This is the right flank of a wheeled cat toy, seen by every buyer. Measure from the floor under the axle's middle: x rearward, y outward, z up, in mm.

It fills an opening in a 1.5 thick egg-shaped skin, from x −40.7 to 13 and z 6.4 to 33.5; the skin is 20 out at its widest. The shells close over it from above and below.

Behind it:
- a gearbox peg, 2 diameter, at x −6.6, z 26.4, ending at y 16.5;
- the axle's fixed sleeve, 4.4 diameter, at x 0, z 17.5, ending at y 19.4, on a 6.4 shoulder that ends at y 15.7;
- a 1 mm circuit board, rear face x −26.2, with a notch in its edge at z 17.6, floor at y 15.8, to be steadied;
- a steel weight of 6.9 g, 20.5 × 16.4 × 3 with two sloping corners, outer face y 17.1, centred at x −14.2, z 19.6.

The wheel's 7 mm socket turns from y 20.9 outward; its inner ribs start at 22.9. Keep hair out. 200,000 a year.

Everything here faces along the axle, so the panel is moulded in ABS and drawn that way. No screw shows. A 1 mm tongue runs behind the shells' edges and is trapped when they close, and a hexagonal socket, 1.95 mm across flats, presses onto the 2 mm peg.

The face lies 0.35 mm under the skin. Ahead of the axle its field is sunk another 0.4 mm round three-armed scales, which leaves 1.05 mm of wall.

Against hair, a collar of 10.4 mm stands out to y 22.3. It surrounds the turning socket over 1.4 mm and stops 0.6 mm short of the wheel's ribs.

A slotted fork with a flared mouth takes the board's edge at its notch. The weight lies on three ribs inside a frame 1.2 mm high that follows its sloping corners, so it fits one way only and can be glued without a jig.

The part in build123d (millimetres):

```python
"""Right panel."""

import functools
import math
from build123d import *

EGG_X, AXLE_Z = -14, 17.5
NOSE, RUMP, CROWN, KEEL, FLANK = 39.4, 34.5, 24, 15.5, 20  # from the egg's centre
FULLNESS = {"brow": 1.85, "back": 2.05, "chin": 2.5, "seat": 2.6, "across": 2.65}  # 2 is an ellipse
WALL = 1.5
DRAFT = 0.6
GAP = 0.1  # between mouldings that sit in each other
FLANGE, FLANGE_IN = 0.9, 2.6  # how far a flange laps behind the shell, and the depth of its back
FLAP_Z = 15.4
FLAP_SEAT = 18
FLAP_HALF = [(-19.8, 0), (-21.3, 1.8), (-24.3, 3.6), (-27.7, 5.1), (-30.8, 3.9), (-32.3, 0)]  # x, height over its middle
TETHER_X = -22.4
TETHER = (1.7, 4)
TETHER_MOUTH, TETHER_LEAD_IN = (2.3, 4.3), 0.4  # the flared mouth of its hole in the panel, and its depth
LATCH_X = -31.7
LATCH_T = 1
LATCH_W = 3
NAIL_NOTCH = (2.2, 3.6)
NUB_WINDOW = (2.2, 2.8)
PANEL = [(-40.7, 17.1), (-39.6, 18.4), (-37, 19), (-33.7, 19.7), (-29.7, 21.4), (-26, 24), (-22.2, 27.7), (-18, 30.9), (-13, 32.8), (-8, 33.5), (-3.5, 33.4), (1.5, 32.4),
         (8, 28.6), (12, 23), (13, 17.5), (11.4, 12.4), (6, 8.2), (-1, 6.6), (-8, 6.4), (-18, 7.1), (-25.7, 8.4), (-31.9, 10.3), (-37, 13), (-39.9, 15.4)]  # x, z
PANEL_FACE, PANEL_FIELD, PANEL_BACK, PANEL_BORDER, PANEL_FOOT = 0.35, 0.75, 1.8, 0.9, 11.7
SCALE_AT, SCALE_PITCH, SCALE_TILT, SCALE_ARM, SCALE_W = (-20.6, 22.4), 4.2, 10, 1.8, 0.8
COLLAR_D, COLLAR_END = 10.4, 22.3  # hair guard round the wheel's socket
PEG_D = 2
PEG_FLATS = 1.95
PEG_BOSS = 4.4
GUIDES, GUIDE_T, GUIDE_KEY = {"left": (12.8, 21.2), "right": (14.8, 17.6)}, 1.2, 1  # forks that hold the main board: y of the mouth, z
WEIGHT, WEIGHT_AT, WEIGHT_ROUND, WEIGHT_FRAME = (20.5, 16.4, 3), (-14.2, 17.1, 19.6), 1.5, (1, 1.2)  # righting weight: size, middle of its seat, corners, wall and height of its frame
WEIGHT_SHOULDERS = ((4.8, 5), (7.3, 7.8))  # its upper corners slope, in front along the panel's tongue and behind past the peg's socket: along, down
DRIVE_TILT = 27
MODULE, PINION_TEETH, WHEEL_TEETH, OUTPUT_TEETH = 0.3, 9, 27, 28  # 3 x 3 x 3.11 = 28:1
CENTRE_PLAY = 0.05
STAGE_ANGLES = (29, 24, 8)  # axle to second pin, to first pin, to motor
SHOULDER_D = 6.4
SHOULDER_TOP = 15.7
JOURNAL_D = 4.4
PIN_L = (8, 10)
PIN_Z = (5.1, 3.9)
PIN_TOP = [z + length for z, length in zip(PIN_Z, PIN_L)]
LEAD_IN = 0.5
BOARD_T = 1
BOARD_X = -26.2
BOARD_W = 33.6
USB_CORNER = [(16.1, 9.9), (BOARD_W / 2, 10.6)]  # the board's lower corner is fuller under the charging socket
USB_W = 8.94
USB_H = 3.26
USB_GRIP, USB_GRIP_GAP = (7, 12.8), 0.4  # room for the largest grip of a USB-C plug, 6.5 x 12.35, and how far it stops off the mouth
SWITCH_H = 1.35


def toward(start, length, angle):
    return start[0] + length * math.cos(math.radians(angle)), start[1] + length * math.sin(math.radians(angle))


def centres(teeth):
    return MODULE * (teeth + PINION_TEETH) / 2 + CENTRE_PLAY


SECOND_PIN = toward((0, 0), centres(OUTPUT_TEETH), STAGE_ANGLES[0])
FIRST_PIN = toward(SECOND_PIN, centres(WHEEL_TEETH), STAGE_ANGLES[1])
SIDES = {"left": -1, "right": 1}
DRIVE = {name: Plane((0, 0, AXLE_Z), x_dir=(-math.cos(math.radians(DRIVE_TILT)), 0, math.sin(math.radians(DRIVE_TILT))), z_dir=(0, side, 0)) for name, side in SIDES.items()}
USB_X, SWITCH_X = BOARD_X - BOARD_T - USB_H / 2, BOARD_X + SWITCH_H / 2
SLOPE = math.tan(math.radians(DRAFT))


def quarter(behind, above, depth):
    """Half length, half height and fullness of one quarter of the side outline."""
    name = ("back" if behind else "brow") if above else ("seat" if behind else "chin")
    return (RUMP if behind else NOSE) - depth, (CROWN if above else KEEL) - depth, FULLNESS[name]


def oval(angle, fullness):
    c, s = math.cos(math.radians(angle)), math.sin(math.radians(angle))
    r = (abs(c) ** fullness + abs(s) ** fullness) ** (-1 / fullness)
    return r * c, r * s


def flank_y(x, z, depth=0.0):
    """Half the width of the egg at x and z."""
    a, b, n = quarter(x > EGG_X, z > AXLE_Z, depth)
    m, size = FULLNESS["across"], (abs((x - EGG_X) / a) ** n + abs((z - AXLE_Z) / b) ** n) ** (1 / n)
    return (FLANK - depth) * (1 - size ** m) ** (1 / m)


@functools.cache
def egg(depth=0.0):
    """The skin, or what lies so deep under it: the side outline, lofted from flank to flank."""
    side = []
    for angle in range(-90, 270, 10):
        a, b, n = quarter(angle < 90, 0 < angle < 180, depth)
        c, s = oval(angle, n)
        side.append((a * c, b * s))
    sections = []
    for angle in range(-80, 81, 10):
        size, y = oval(angle, FULLNESS["across"])
        sections.append(Wire([Edge.make_spline([Vector(EGG_X + x * size, y * (FLANK - depth), AXLE_Z + z * size) for x, z in side], periodic=True)]))
    return Solid.make_loft(sections)


def outline(points, grow=0.0):
    """A smooth closed face through the points, larger by grow all round."""
    turn = sum(a[0] * b[1] - a[1] * b[0] for a, b in zip(points, points[1:] + points[:1]))
    points = [Vector(*p) for p in (points if turn > 0 else points[::-1])]
    curve = Edge.make_spline(points, periodic=True)
    return Face(Wire([Edge.make_spline([p + curve.tangent_at(p).cross(Vector(0, 0, 1)) * grow for p in points], periodic=True)]))


def across(face, y0, y1):
    """A face in x and z, drawn out from y0 to y1."""
    return Solid.extrude(Plane.XZ.offset(-y0) * face, (0, y1 - y0, 0))


def upright(face, z0=AXLE_Z + 2, z1=50):
    return Solid.extrude(Pos(0, 0, z0) * face, (0, 0, z1 - z0))


def panel_prism(grow, y0=-30, y1=30):
    return across(outline(PANEL, grow), y0, y1)


def flap_face(grow):
    return outline([(x, FLAP_Z + h) for x, h in FLAP_HALF] + [(x, FLAP_Z - h) for x, h in FLAP_HALF[-2:0:-1]], grow)


def slab(x0, x1, y0, y1, z0, z1):
    return Solid.make_box(abs(x1 - x0), abs(y1 - y0), abs(z1 - z0), Plane((min(x0, x1), min(y0, y1), min(z0, z1))))


def post(x, y, d, tip, root):
    """A round post, or a core pin, of diameter d at its tip, drafted toward its root."""
    length = abs(root - tip)
    return Solid.make_cone(d / 2, d / 2 + length * SLOPE, length, Plane((x, y, tip), z_dir=(0, 0, root - tip)))


def turned(points, x=0.0, y=0.0):
    """A polygon of radius and height, revolved about an upright axis."""
    return Solid.revolve(Face(Wire.make_polygon([(x + r, y, z) for r, z in points])), 360, Axis((x, y, 0), (0, 0, 1)))


def board_slot(x, floor, mouth):
    """The section, in x and along the slot, of a slot for the board whose back is at x. Its mouth is flared."""
    way, middle, half = math.copysign(1, mouth - floor), x - BOARD_T / 2, BOARD_T / 2 + GAP
    side = [(half, floor), (half, mouth - way * 1.5 * LEAD_IN), (half + LEAD_IN, mouth), (half + LEAD_IN, mouth + way)]
    return Face(Wire.make_polygon([(middle + w, h) for w, h in side] + [(middle - w, h) for w, h in side[::-1]]))


def grip_room(grow=0.0):
    """Lets the charging plug go home."""
    with BuildSketch() as room:
        with Locations((USB_X, FLAP_Z)):
            RectangleRounded(*(size + 2 * grow for size in USB_GRIP), 0.5)
    return across(room.face(), grow - FLAP_SEAT - USB_GRIP_GAP, -60)


def scale_field(keep_out):
    """The sunk field of a panel, less the three-armed scales that stand in it."""
    with BuildSketch() as scale:
        with PolarLocations(0, 3, SCALE_TILT + 30):
            Rectangle(SCALE_ARM, SCALE_W, align=(Align.MIN, Align.CENTER))
    spots = [toward(toward(SCALE_AT, i * SCALE_PITCH, SCALE_TILT), j * SCALE_PITCH, SCALE_TILT + 60) for i in range(-8, 11) for j in range(-6, 5)]
    field = outline(PANEL, -PANEL_BORDER)
    with BuildSketch() as sunk:
        add(field)
        with Locations((0, AXLE_Z)):
            Circle(COLLAR_D / 2 + 6, mode=Mode.SUBTRACT)
        add(slab(0, 30, 0, 40, 0, 1).faces().sort_by(Axis.Z)[0], mode=Mode.SUBTRACT)
        if keep_out:
            add(keep_out, mode=Mode.SUBTRACT)
        with Locations(*[p for p in spots if field.distance_to(Vector(*p)) < 1]):
            add(scale.sketch, mode=Mode.SUBTRACT)
    return [face for face in sunk.faces() if face.area > 0.5]


def panel_holders(name):
    """Behind a panel: the socket for the gear cover's peg, and the fork for the main board. They make drive, board and panels one rigid core."""
    side, (mouth, z), foot = SIDES[name], GUIDES[name], PIN_TOP[0] + 1 + GAP
    floor = BOARD_W / 2 + 0.15 - GUIDE_KEY * (name == "right")
    with BuildPart() as holders:
        add(DRIVE[name] * post(*FIRST_PIN, PEG_BOSS, foot, FLANK))
        with BuildSketch(DRIVE[name].offset(foot)):
            with Locations(FIRST_PIN):
                RegularPolygon(PEG_FLATS / 2, 6, major_radius=False)
        extrude(amount=FLANK - foot, mode=Mode.SUBTRACT)
        add(DRIVE[name] * turned([(0, foot), (PEG_D / 2 + 0.3, foot), (PEG_D / 2 - 0.2, foot + 0.5), (0, foot + 0.5)], *FIRST_PIN), mode=Mode.SUBTRACT)
        add(slab(BOARD_X - BOARD_T - 1.2, BOARD_X + 1.2, side * mouth, side * FLANK, z - GUIDE_T / 2, z + GUIDE_T / 2))
        add(upright(board_slot(BOARD_X, side * floor, side * mouth), z - GUIDE_T, z + GUIDE_T), mode=Mode.SUBTRACT)
        add(egg(PANEL_BACK - 0.5), mode=Mode.INTERSECT)
    return holders.solids()


def weight_corners():
    x, y, (front, rear) = WEIGHT[0] / 2, WEIGHT[1] / 2, WEIGHT_SHOULDERS
    return [(-x, -y), (x, -y), (x, y - rear[1]), (x - rear[0], y), (front[0] - x, y), (-x, y - front[1])]


def weight_face(grow=0.0):
    with BuildSketch() as blank:
        Polygon(*weight_corners(), align=None)
        fillet(blank.vertices(), WEIGHT_ROUND)
        if grow:
            offset(amount=grow)
    return blank.face()


def weight_seat():
    """Behind the right panel: a low frame, and three ribs that the righting weight is glued on."""
    (length, height, _), (wall, deep) = WEIGHT, WEIGHT_FRAME
    back = Plane(Location(WEIGHT_AT, (90, 0, 0)))
    with BuildPart() as seat:
        with BuildSketch(back.offset(deep)):
            add(weight_face(GAP + wall))
            add(weight_face(GAP), mode=Mode.SUBTRACT)
        extrude(amount=-4)
        with BuildSketch(back):
            with GridLocations(0, height / 4, 1, 3):
                Rectangle(length + 2 * wall, wall)
            add(weight_face(wall / 2), mode=Mode.INTERSECT)
        extrude(amount=-4)
        add(egg(PANEL_BACK - 0.5), mode=Mode.INTERSECT)
    return seat.part


name = "right"

side = SIDES[name]
far, left = side * 30, side < 0
with BuildPart() as rebate:  # leaves the tongue that lies behind the shells
    add(slab(-60, 30, side * 5, far, 0, 45))
    add([panel_prism(-GAP, 0, side * 31), egg(WALL + GAP)], mode=Mode.SUBTRACT)
with BuildPart() as relief:
    add([across(face, side * 12, far) for face in scale_field(flap_face(0.5) if left else None)])
    add(egg(PANEL_FIELD), mode=Mode.SUBTRACT)
with BuildPart() as hollow:
    add(panel_prism(-PANEL_BORDER - 0.1, side * 5, far))
    add(egg(PANEL_BACK), mode=Mode.INTERSECT)
with BuildPart() as cover:
    add(panel_prism(FLANGE, side * PANEL_FOOT, far))
    add(egg(PANEL_FACE), mode=Mode.INTERSECT)
    add(egg(FLANGE_IN), mode=Mode.SUBTRACT)
    for cut in (rebate, hollow, relief):
        add(cut.part, mode=Mode.SUBTRACT)
    axle = Plane((0, 0, AXLE_Z), z_dir=(0, side, 0))
    inside = flank_y(0, AXLE_Z, WALL - 0.2)
    add(axle * turned([(0, SHOULDER_TOP + GAP), (SHOULDER_D / 2 + 0.2, SHOULDER_TOP + GAP), (SHOULDER_D / 2 + 0.3, inside), (0, inside)]))
    add(axle * turned([(COLLAR_D / 2 - 1.1, inside - 0.2), (COLLAR_D / 2, inside - 0.2), (COLLAR_D / 2 - 0.06, COLLAR_END), (COLLAR_D / 2 - 1.04, COLLAR_END)]))
    add(axle * turned([(0, SHOULDER_TOP), (JOURNAL_D / 2 + 0.45, SHOULDER_TOP), (JOURNAL_D / 2 + GAP, SHOULDER_TOP + 0.45), (JOURNAL_D / 2 + GAP - 0.05, 21), (0, 21)]), mode=Mode.SUBTRACT)
    if left:
        edge = side * (BOARD_W / 2 + 0.15)
        with BuildPart(mode=Mode.PRIVATE) as pad:
            add(across(flap_face(1), edge, far))
            add(egg(1), mode=Mode.INTERSECT)
        add(pad.part)
        add(across(flap_face(0), -FLAP_SEAT, far), mode=Mode.SUBTRACT)
        with BuildSketch(Plane.YZ.offset(BOARD_X - BOARD_T - 0.2)):  # room for the main board's edge
            (foot, low), (_, knee) = USB_CORNER
            Polygon((edge + 0.02, 21), (edge + 0.02, knee - GAP), (-foot, low - 0.2), (-12, low - 0.2), (-12, 21), align=None)
        extrude(amount=BOARD_T + SWITCH_H / 2 + 1.2, dir=(1, 0, 0), mode=Mode.SUBTRACT)
        with BuildSketch(Plane.XZ.offset(12)):
            with Locations((USB_X, FLAP_Z)):
                SlotOverall(USB_W + 2 * GAP, USB_H + 2 * GAP, rotation=90)
            with Locations((SWITCH_X + 0.1, FLAP_Z)):
                Rectangle(*NUB_WINDOW)
                with Locations((-1.5, 0)):
                    Rectangle(2, NUB_WINDOW[1])
            with Locations((TETHER_X, FLAP_Z)):
                RectangleRounded(*TETHER, 0.5)
            with Locations((LATCH_X, FLAP_Z)):
                Rectangle(LATCH_T + 1, LATCH_W + 2 * GAP, align=(Align.MIN, Align.CENTER))
        extrude(amount=10, mode=Mode.SUBTRACT)
        for size, corner, depth in ((TETHER, 0.5, TETHER_LEAD_IN), (TETHER_MOUTH, 1.1, 0)):
            with BuildSketch(Plane.XZ.offset(FLAP_SEAT - depth)):
                with Locations((TETHER_X, FLAP_Z)):
                    RectangleRounded(*size, corner)
        loft(ruled=True, mode=Mode.SUBTRACT)
        with BuildSketch(Plane.XZ.offset(FLAP_SEAT)):  # a nail reaches under the flap's lip
            with Locations((min(FLAP_HALF)[0], FLAP_Z)):
                SlotOverall(*NAIL_NOTCH[::-1], rotation=90)
        extrude(amount=3, mode=Mode.SUBTRACT)
        add(grip_room(), mode=Mode.SUBTRACT)
    else:
        add(weight_seat())
    add(panel_holders(name))

result = cover.part
```
